Design the underside of a drone's hollow front arm, which also stands the aircraft on the ground 27.5 mm below and takes 10 N upward there on landing. Measured in mm from the rotor axis, x outward and z up from the arm's underside, the arm is a 20 diameter pod and a 12 wide bar running inward to x −72.7, narrowing from x −57.5 to 11.2 at that end. Its walls are 1.1 thick and end at z 1.2, save for 5 diameter notches up to z 2.9 round the three screws at the pod; its bosses for 1.4 screws end at z 2.9, with screw points at (−8.6, ±7), (11.1, 0) and (−57, 0). The part must seat a 5 × 2.5 ball bearing on the rotor axis with its lower face at z 1.5, support an 8.5 diameter motor lying from x −10 to −33 at z 5.55 and let its cooling air out, hold a 14 × 9.4 × 1 lamp board centred at x −44.5, with its underside at z 2.7, that shines downward from x −42.3, and let a 2 mm anvil reach the rotor shaft from below; 200,000 are needed a year.

Bearing seat, motor support, lamp seat and leg all face the same two ways, up or down, so one ABS injection moulding can hold them without a slide.

The floor is 1.2 mm thick. The leg stands at x 3.5, close under the rotor axis, and tapers from 7 mm square to 5 mm. It is a channel open toward the body, which avoids a thick lump of plastic and hides the opening. Five ribs, 2.4 mm high, spread the leg's moment toward the pod's wall.

The bearing is pressed into a 4.95 mm seat. Two saddles are drawn up against the motor by the cover's screws, with three slots between them for the air. Lugs round the screws enter the arm and locate the cover. A 2.4 mm hole on the axis admits the anvil, so the hub can be pressed on without loading the bearings.

CAD program (build123d, mm):

```python
"""Front arm cover."""

from functools import cache
from math import asin, atan2, cos, degrees, hypot, radians, tan
from build123d import *

CUT = Mode.SUBTRACT
UP = (Align.CENTER, Align.CENTER, Align.MIN)
SIDES = (1, -1)
WALL, THIN, RIB, PLAY, GRIP = 1.2, 1.0, 1.1, 0.1, 0.05
DRAFT = 1.0
RIB_DRAFT = 0.6
ARM_CLEAR = 1.6
ARM_SINK = 3.0
WAIST = 27
ARM_W = 12
ARM_WALL = 1.1
COVER_T = 1.2
POD_D = 20
DOT_PITCH = 2.6
DOT_FIRST = -15
LUG_FOOT_D = 4.8
LUG_SPLIT = 2.9
LUG_SEAT = 1.5
SIDE_LUGS, END_LUG = [(-8.6, 7), (-8.6, -7)], (11.1, 0)
ROOT_SCREW = (-57, 0)
LEG_X, LEG_TOP_W, LEG_TIP_W = 3.5, 7, 5
FOOT_PEG_D = 2
FOOT_PEGS = [(0, 5.8), (0, -5.8)]


class Front:
    """The front arm and its upright hinge."""
    # Hinge in plan, height of the underside, direction from x, hinge to rotor, side step of the root, swing, lean of the hinge
    pivot, z, angle, length, crank, fold, lean = (24.5, -35.5), 27.5, -27.5, 79.5, 0, 110, 0
    # Middle of the root above the underside, half its thickness; radii of the root, the post and the post's shoulder
    hinge_z, half, root_r, post_r, shoulder_r = 7.1, 3.9, 5.4, 2.5, 3.7
    # Hinge to cover, heights of the hinge screw's seat and of the pocket's floor, direction of the stowed blades from the arm
    open_end, seat, ear, tuck = 6.5, 29.4, WAIST, 190
    # Detent: lift of the nose out of its notch, slope of the open notch's flanks, direction of the nose from the hinge
    lift, slope, facing = 0.8, 40, 180
    screws = [*SIDE_LUGS, END_LUG, ROOT_SCREW]


class Rear:
    """The cranked rear arm. Its hinge leans, so that the pod dips under the front arm."""
    pivot, z, angle, length, crank, fold, lean = (25.5, 21.5), 14.5, 33, 83.5, 3.5, -120, 13
    hinge_z, half, root_r, post_r, shoulder_r = 6.8, 2.8, 6.2, 2.4, 4.3
    open_end, seat, ear, tuck = 12.5, 17, 15.6, 150
    lift, slope, facing = 1, 28, 208
    screws = [*SIDE_LUGS, ROOT_SCREW]


CRANK_RUN = 22
MOTOR_D = 8.5
MOTOR_L = 23
MOTOR_X = -10
MOTOR_Z = 5.55
SADDLES = [DOT_FIRST + 0.5 * DOT_PITCH, DOT_FIRST - 5.5 * DOT_PITCH]
MOTOR_VENTS, MOTOR_VENT_W, ANVIL_D = (-3.1, 0, 3.1), 1.9, 2.4
BEARING_D, BEARING_W, BEARING_RELIEF, LOW_BEARING = 5, 2.5, 4.2, 1.5
LAMP_L = 14
LAMP_W = 9.4
LAMP_T = 1
LAMP_X = -44.5
LAMP_Z = 2.7
LED_X = 2.2


def rise(run, angle):
    return abs(run) * tan(radians(angle))


def rect(x0, x1, y0, y1, r=0):
    return [(x0, y0, r), (x1, y0, r), (x1, y1, r), (x0, y1, r)]


def outline(points, z=0.0, inset=0.0):
    """The closed line through (x, y, corner radius) at height z, moved inward by inset."""
    spots = [Vector(p[0], p[1], z) for p in points]
    hand = 1 if sum(a.cross(b).Z for a, b in zip(spots, spots[1:] + spots[:1])) > 0 else -1
    corners = []
    for k, spot in enumerate(spots):
        into, out = (spot - spots[k - 1]).normalized(), (spots[(k + 1) % len(spots)] - spot).normalized()
        turn = atan2(into.cross(out).Z, into.dot(out))
        spot = spot + Vector(0, 0, hand).cross(into + out).normalized() * (inset / cos(turn / 2))
        r = points[k][2] - inset * (1 if turn * hand > 0 else -1) if points[k][2:] and points[k][2] else 0
        run = r * tan(abs(turn) / 2)
        corners.append((spot - into * run, spot + (out - into).normalized() * (r / cos(turn / 2) - r), spot + out * run))
    edges = []
    for (start, middle, end), after in zip(corners, corners[1:] + corners[:1]):
        if (end - start).length > 1e-5:
            edges.append(Edge.make_three_point_arc(start, middle, end))
        if (after[0] - end).length > 1e-5:
            edges.append(Edge.make_line(end, after[0]))
    return Wire(edges)


def pad(outlines, z0, z1, draft=DRAFT, inset=0.0, mode=Mode.ADD, on=Plane.XY):
    """Extrudes one outline or several from z0 to z1, narrowing by the draft."""
    outlines = outlines if isinstance(outlines[0], list) else [outlines]
    if draft:
        add([Solid.make_loft([on * outline(o, z0, inset), on * outline(o, z1, inset + rise(z1 - z0, draft))], ruled=True)
             for o in outlines], mode=mode)
    else:
        add([Solid.extrude(on * Face(outline(o, z0, inset)), on.z_dir * (z1 - z0)) for o in outlines], mode=mode)


def boss(spots, d, z0, z1, draft=RIB_DRAFT, mode=Mode.ADD, on=Plane.XY):
    """Round bosses of diameter d at z0, narrowing toward z1."""
    with Locations(*[Plane(on.from_local_coords((x, y, z0)), z_dir=on.z_dir * (z1 - z0)) for x, y in spots]):
        if draft:
            Cone(d / 2, d / 2 - rise(z1 - z0, draft), abs(z1 - z0), align=UP, mode=mode)
        else:
            Cylinder(d / 2, abs(z1 - z0), align=UP, mode=mode)


def hole(spots, d, z0, z1, draft=0.0, on=Plane.XY):
    boss(spots, d, z0, z1, draft, CUT, on)


def flank(arm, y):
    """How steeply the side of the arm at y runs from its root to the full bar."""
    return degrees(atan2(y + arm.crank, CRANK_RUN) - (1 if y > 0 else -1) * asin(arm.root_r / hypot(y + arm.crank, CRANK_RUN)))


def bar_plan(arm, start):
    """Plan of the left arm's bar, from start beyond the pivot to the pod."""
    x = -arm.length
    spread = 0.5 if arm is Rear else 0  # the rear bar ends a little wider than its tongue
    edge = lambda y: (x + start, y - (CRANK_RUN - start) * tan(radians(flank(arm, y))) + (spread if y > 0 else -spread) * (CRANK_RUN - start) / 14)
    return [edge(-ARM_W / 2), (x + CRANK_RUN, -ARM_W / 2), (-4, -ARM_W / 2), (-4, ARM_W / 2), (x + CRANK_RUN, ARM_W / 2), edge(ARM_W / 2)]


def cover_sinks(arm):
    with BuildPart() as part:
        boss(arm.screws, ARM_SINK, -1, LUG_SEAT, 0)
    return part.part


@cache
def arm_cover(arm):
    """The arm's floor: lower bearing, motor saddles and vents, lamp seat and window. The front one fits left and right alike."""
    with BuildPart() as part:
        pad(bar_plan(arm, arm.open_end + 0.3), COVER_T, 0, 8)
        boss([(0, 0)], POD_D, COVER_T, 0, 8)
        boss(arm.screws, LUG_FOOT_D, 0, LUG_SPLIT, 0)
        # The pilot in the pod, the bearing's boss, saddles and stops for the motor, and the lamp's seat
        with BuildPart() as pilot:
            boss([(0, 0)], POD_D - 2 * ARM_WALL - 0.15, COVER_T, COVER_T + 1.2, 4)
            hole([(0, 0)], POD_D - 2 * ARM_WALL - 2.3, COVER_T, COVER_T + 2)
            pad(rect(-12, -4, -12, 12), 0, 4, 0, mode=CUT)
        boss([(0, 0)], BEARING_D + 2.3, COVER_T, LOW_BEARING + BEARING_W, DRAFT)
        half = LAMP_W / 2
        with BuildPart() as saddles:
            pad([rect(x - RIB / 2, x + RIB / 2, -half, half) for x in SADDLES], COVER_T, 3.7, RIB_DRAFT)
            hole([(0, MOTOR_Z + GRIP)], MOTOR_D, MOTOR_X, MOTOR_X - MOTOR_L, on=Plane.YZ)  # the screws draw these onto the can
        pad([rect(x, x + WALL, -2.4, 2.4) for x in (MOTOR_X + GRIP, MOTOR_X - MOTOR_L - WALL - 0.3)], COVER_T, 3.2, 0)
        for s in SIDES:
            end = LAMP_X + s * (LAMP_L / 2 + PLAY)
            pad(rect(end, end + s * THIN, -half, half), COVER_T, LAMP_Z + LAMP_T, 0)
            pad(rect(end - s * 0.9, end, -half, half), COVER_T, LAMP_Z, 0)
        hole([(0, 0)], BEARING_D - GRIP, LOW_BEARING, 6)
        hole([(0, 0)], BEARING_D + 0.6, LOW_BEARING + BEARING_W + 0.05, LOW_BEARING + BEARING_W - 0.3, 45)
        hole([(0, 0)], BEARING_RELIEF, THIN, 6)
        hole([(0, 0)], ANVIL_D, -1, 2)  # a 2 mm anvil backs the shaft while the hub is pressed on
        # The rotor's wash comes in by holes in the top of the arm, passes round the motor and leaves here
        pad([rect(SADDLES[1] + 1.5, SADDLES[0] - 1.5, y - MOTOR_VENT_W / 2, y + MOTOR_VENT_W / 2, 0.8) for y in MOTOR_VENTS], -1, 2, 0, mode=CUT)
        pad(rect(LAMP_X, LAMP_X + 2 * LED_X, -1.6, 1.6, 1), -1, 2, 0, mode=CUT)
        add(cover_sinks(arm), mode=CUT)
        hole(arm.screws, ARM_CLEAR, 0, LUG_SPLIT)
        if arm is Rear:
            hole(FOOT_PEGS, FOOT_PEG_D, -1, 2)
        else:
            with BuildSketch(Plane.XY.offset(COVER_T)):  # ribs carry the leg's moment to the pod's wall
                with PolarLocations(5.8, 5, -120, 240, endpoint=True):
                    Rectangle(5, RIB)
            extrude(amount=2.4)
            pad(rect(LEG_X - LEG_TOP_W / 2, LEG_X + LEG_TOP_W / 2, -LEG_TOP_W / 2, LEG_TOP_W / 2, 1.5),
                0, -arm.z, degrees(atan2(LEG_TOP_W - LEG_TIP_W, 2 * arm.z)))
            pad(rect(LEG_X - 6, LEG_X + LEG_TIP_W / 2 - THIN, -1.55, 1.55), -arm.z, 0, 0.5, mode=CUT)  # the leg is a channel, open toward the body
    return part.part


result = arm_cover(Front)
```
